Lubrication tubes of 6 mm are joined to a valve block by this part, at 26,000 a year. The block has G1/8 ports, threaded 10 mm deep, with a 10.4 mm mouth in a flat face; they stand in a row 15 mm apart, and each part must turn with its neighbours already in place. A soft metal washer, 10.2 x 13.4 x 1 mm, seals on the face and should sit centrally. The tube end takes an M10 x 1 nut and a cutting ring in a 24° cone, and a blocked line can bring the pressure to 300 bar in damp surroundings.

The 15 mm pitch decides the outside. An 11 mm hexagon is 12.7 mm over its corners, which leaves 2.3 mm between neighbours for the wall of a socket. A round 13 mm flange below it presses on the washer. As the flange is wider than the hexagon, the part is turned from round free-cutting bar in two chuckings, and the flats are milled.

A 10.1 mm collar, 0.9 mm long, centres the 1 mm washer without touching the block. Next comes an 8.4 mm thread relief on the 8 mm stud. Pressure inside the washer pushes with about 2.45 kN, which adds 62 N/mm² in the relief around its 4.5 mm bore.

The outer end has the M10 nose, 8 mm long, with the 24° cone opening to 7.5 mm and a 6 mm tube seat 5.5 mm deep. The cone's rim is thin, and this light joint (6LL) is rated for only 100 bar, a third of what a blocked line can bring, so the need for 300 bar is not met. The next heavier joint, 6L, is commonly rated for 315 bar or more, but it takes an M12 x 1.5 nut, not the M10 x 1 of the brief. That nut is 14 mm over its flats and 16.2 mm over its corners, and can't turn beside its neighbours at a 15 mm pitch.

No cure lies within the brief, so the lead engineer must choose: a relief valve ahead of the block that holds the pressure to 100 bar, if that is enough to feed the lines; a wider pitch and the 6L joint; or this joint, if it proves itself at 300 bar. For the last, the joint needs a burst test with its nut, ring and tube, to 1,200 bar, four times the 300 bar, before the part is made in number; until it passes, the fitting must not be used above 100 bar. Zinc plating resists the damp.

The part in build123d (millimetres):

```python
"""Outlet fitting."""

from math import radians, tan
from build123d import *

G_D = 9.73
FLANGE_D = 13
FLANGE_H = 2
FIT_AF = 11
FIT_HEX_H = 4.5
NOSE_D = 10
NOSE_L = 8
TUBE_D, TUBE_DEPTH, CONE_D, CONE_ANGLE = 6, 5.5, 7.5, 24  # inside the mouth
STUD_L, FIT_NECK, FIT_NECK_L, FIT_BORE, FIT_END = 8, 8.4, 1.5, 4.5, 0.7
FIT_COLLAR, FIT_COLLAR_L = 10.1, 0.9  # centres the washer
FIT_CORNER = 0.6
FIT_L = FLANGE_H + FIT_HEX_H + NOSE_L
STUD_PLAIN = FIT_COLLAR_L + FIT_NECK_L
DOWN = (Align.CENTER, Align.CENTER, Align.MAX)

cone = (CONE_D - TUBE_D) / 2 / tan(radians(CONE_ANGLE / 2))
nose = FLANGE_H + FIT_HEX_H
with BuildPart() as part:
    with BuildSketch(Plane.XZ):
        Polygon((0, -STUD_L), (G_D / 2 - FIT_END, -STUD_L), (G_D / 2, FIT_END - STUD_L), (G_D / 2, -STUD_PLAIN),
                (FIT_NECK / 2, -STUD_PLAIN), (FIT_NECK / 2, -FIT_COLLAR_L), (FIT_COLLAR / 2, -FIT_COLLAR_L), (FIT_COLLAR / 2, 0),
                (FLANGE_D / 2, 0), (FLANGE_D / 2, nose - FIT_CORNER), (FIT_AF / 2, nose), (NOSE_D / 2, nose),
                (NOSE_D / 2, FIT_L - FIT_END), (NOSE_D / 2 - FIT_END, FIT_L), (0, FIT_L), align=None)
    revolve(axis=Axis.Z)
    with BuildSketch(Plane.XY.offset(FLANGE_H)):
        Circle(FLANGE_D)
        RegularPolygon(FIT_AF / 2, 6, major_radius=False, mode=Mode.SUBTRACT)
    extrude(amount=FIT_HEX_H, mode=Mode.SUBTRACT)
    with Locations((0, 0, FIT_L)):
        CounterBoreHole(FIT_BORE / 2, TUBE_D / 2, TUBE_DEPTH)
        Cone(TUBE_D / 2, CONE_D / 2, cone, align=DOWN, mode=Mode.SUBTRACT)

result = part.part
```
